On top of a small drone an inertial sensor must lie flat and firm on a plate. The sensor is 65 mm square with flanges to x ±45, weighs 75 g, and has M3 holes at x ±39.5, y 0; all positions count from the centre. Four posts of 6 mm carry the plate, on the x and y axes at a radius of 26 mm, each with a 2.2 mm countersunk thread-forming screw, head 3.8 mm. On the x axis there are also rests at 48.5 to 52 mm. A hand may press on the sensor with 100 N. Stuck to the underside are an 8 mm square cable clip at x 40, y -19, and the inner end of a strip aerial that runs out along the diagonal from a radius of 24 mm, so nothing here may screen radio. Two a year.

The aerial rules out metal and carbon sheet. Phenolic laminate, 2 mm thick, insulates, is light, and is routed from flat stock without tooling, which suits two a year.

The four posts stand under the sensor's base, so the hand's 100 N goes almost straight down, about 25 N to each. The sheet hardly has to span anything.

- **Screws:** 2.6 mm holes with 4.6 mm countersinks, so the 3.8 mm heads sink below the face and the sensor lies flat.
- **Outline:** a 28 mm wide tab, 108 mm long, carries the flanges and reaches past the rests. A body of 94 x 49 mm gives the clip its seat. Wings of 49 x 83 mm lie under the middle of the sensor's other two sides.
- **Eye:** a 42 mm hole in the middle saves weight and still leaves 2.7 mm beside the countersinks.
- **Corners:** rounded to 1.6 mm.

CAD program (build123d, mm):

```python
"""Sensor plate. Its screws are countersunk, so that the sensor lies flat on it."""

from math import cos, radians, sin
from build123d import *

ARMS = {"front": 0, "left": 90, "rear": 180, "right": 270}
M3_CLEAR = 3.2
TAPPING_CLEAR = 2.6
SINK_D = 4.6
PLATE_SCREW_R = 26
SHEET_T, PLATE_T, CORNER_R = 1.5, 2, 1.6
PLATE_TAB, PLATE_BODY, PLATE_WING = (108, 28), (94, 49), (49, 83)
PLATE_EYE = 42
SENSOR_HOLES = 79


def polar(r, angle):
    return r * cos(radians(angle)), r * sin(radians(angle))


PLATE_HOLES = [(*polar(PLATE_SCREW_R, angle), TAPPING_CLEAR) for angle in ARMS.values()]
STUD_HOLES = [(side * SENSOR_HOLES / 2, 0, M3_CLEAR) for side in (1, -1)]


def flat(rectangles, holes, thickness=SHEET_T, eye=0):
    with BuildPart() as plate:
        with BuildSketch() as outline:
            for size in rectangles:
                Rectangle(*size)
            fillet(outline.vertices(), CORNER_R)
            if eye:
                Circle(eye / 2, mode=Mode.SUBTRACT)
        extrude(amount=thickness)
        for x, y, d in holes:
            with Locations((x, y, thickness)):
                Hole(d / 2)
    return plate.part


blank = flat([PLATE_TAB, PLATE_BODY, PLATE_WING], STUD_HOLES, PLATE_T, PLATE_EYE)
with BuildPart() as plate:
    add(blank)
    with Locations(*[(x, y, PLATE_T) for x, y, _ in PLATE_HOLES]):
        CounterSinkHole(TAPPING_CLEAR / 2, SINK_D / 2, counter_sink_angle=90)

result = plate.part
```
